On top of the magnet in a balance's force motor goes a piece that turns the flux outward, through the coil. Please design it. Datum: the magnet's top face, z = 0, on its axis, in mm.

The magnet is a samarium-cobalt disc, 20 across, 1.1 T at most. The piece is glued to it and must find its own centre.

Around it hangs the coil former, a thin aluminium cup with a bore of 23, open downward, its inner roof at z 8. The coil on it runs from z −0.5 to 5.5. Both move up and down by less than 0.3 and must never touch. Outside the coil stands a steel pot with a bore of 27.8 and its rim at z 5; the field between piece and pot should cover nearly the coil's whole height.

Nothing loads it but the magnet's pull and about 0.25 N from the coil. It stays in dry indoor air at 5 to 40 °C. 3,000 a year.

This is a plain disc of soft magnetic steel, turned from free-cutting 11SMnPb30 and nickel-plated 8 µm against rust.

It is 22 mm across. That leaves 0.5 mm all round inside the former and a gap of 2.9 mm to the pot, in which former and coil hang. A wider disc would strengthen the field, but would take clearance from a part that must swing freely.

Its edge is 5.5 mm high, from z −0.5 to the pot's rim at z 5, so it faces all but the top 0.5 mm of the coil.

Above the magnet the disc is 5 mm thick. At the magnet's edge the flux turns outward through π × 20 × 5 = 314 mm², which equals the magnet's own face. The steel there sees no more than the magnet's 1.1 T and doesn't saturate.

A recess in the underside, 20.08 mm wide and 0.5 mm deep, drops over the magnet and centres the disc while the glue sets. The former's roof stays 3 mm above it.

The part in FreeCAD (millimetres):

```python
"""Pole plate. Here z = 0 is the underside of its rim, 0.5 below the magnet's top face."""

import FreeCAD as App
import Part
from FreeCAD import Vector

RECESS_D = 20.08
RECESS = 0.5
POLE_D = 22
POLE_H = 5.5

piece = Part.makeCylinder(POLE_D / 2, POLE_H)
piece = piece.cut(Part.makeCylinder(RECESS_D / 2, RECESS))

result = piece
Part.show(result)
```
